At the bottom of the delta arm three pairs of rods meet and carry a weeding claw. Please design the piece between them; two a year.

From its centre the pairs lie at 120° to each other. In each pair the two ball centres are 50 mm out and 42 mm to either side, all in one level plane. A ball with its spacers needs 14 mm from its centre to whatever it bolts against, along the line joining the pair, and takes an M4 screw through it. Rods can tilt up to 39° sideways.

The claw's jaws meet under the middle, and its flat top lies under the piece from 5.5 to 39.5 mm out toward one of the pairs. It has two M5 threads, 10.5 mm from the centre toward that pair and 22 mm to either side. The tool holds 1 kg or pulls 40 N, and one pair may take four fifths of that. Every gram here is swung by the arm.

Each pair leaves 84 - 2 x 14 = 56 mm between its joints, so I give the plate three lugs exactly 56 mm wide. The M4 screws go into the lugs' ends, along the pair's line, which keeps the ball centres in the plate's mid-plane and puts no twist into it.

That sets the thickness. An M4 thread in the edge of 12 mm plate has 4 mm of metal above and below it. The threads are 14 mm deep. A load near 20 N a ball hardly matters to such a section.

The lugs end 57 mm out, 7 mm beyond the screws, and nothing is left between them but 40 mm radii, which saves weight and lets a large cutter run round. Two 5.5 mm holes take the claw's screws from above. I mill it from 6061 plate and drill the lug ends in a jig, since errors there would tilt the tool.

The model, in build123d:

```python
"""Tool platform."""

import math
from build123d import *

Y = Vector(0, 1, 0)
Z = Vector(0, 0, 1)
STANDING = (Align.CENTER, Align.CENTER, Align.MIN)
M5_CLEAR = 5.5
ARM_ANGLES = {"front": -90, "right": 30, "left": 150}
WRIST_R = 50
ROD_SPACING = 84
JOINT_W = 28
JOINT_TAP = 14
BAR_L = ROD_SPACING - JOINT_W
PLATFORM_T, PLATFORM_LUG, PLATFORM_BLEND = 12, 7, 40
CASE_WALL = 10
CLAW_SCREWS = 22
JAW_PLAY = 0.5
JAW_T = 10


def drill(at, way, d, depth):
    """A hole from a point along a direction."""
    with Locations(Plane(at, z_dir=way)):
        Cylinder(d / 2, depth, align=STANDING, mode=Mode.SUBTRACT)


def outline(points, plane=Plane.XY, radius=0):
    """A sketch through corners (x, y) or (x, y, corner radius)."""
    turning = sum(a[0] * b[1] - b[0] * a[1] for a, b in zip(points, [*points[1:], points[0]]))
    with BuildSketch(plane) as sketch:
        Polygon(*[p[:2] for p in points[::1 if turning > 0 else -1]], align=None)
        for x, y, *own in points:
            if r := own[0] if own else radius:
                fillet(sketch.vertices().sort_by_distance((x, y, 0))[0], r)
    return sketch.sketch


CLAW_HOLES = [Vector(JAW_T / 2 + JAW_PLAY + CASE_WALL / 2, s * CLAW_SCREWS) for s in (-1, 1)]

lug = [(WRIST_R + PLATFORM_LUG, -BAR_L / 2, 1), (WRIST_R + PLATFORM_LUG, BAR_L / 2, 1), (BAR_L / 2 * math.tan(math.radians(30)), BAR_L / 2, PLATFORM_BLEND)]
corners = [(*tuple(Vector(r, t).rotate(Axis.Z, angle))[:2], radius) for angle in ARM_ANGLES.values() for r, t, radius in lug]
with BuildPart() as part:
    extrude(outline(corners), amount=PLATFORM_T / 2, both=True)
    for angle in ARM_ANGLES.values():
        for s in (-1, 1):
            drill(Vector(WRIST_R, s * BAR_L / 2).rotate(Axis.Z, angle), (Y * -s).rotate(Axis.Z, angle), 4, JOINT_TAP)
    for hole in CLAW_HOLES:
        drill(hole.rotate(Axis.Z, ARM_ANGLES["left"]) - Z * (PLATFORM_T / 2), Z, M5_CLEAR, PLATFORM_T)

result = part.part
```
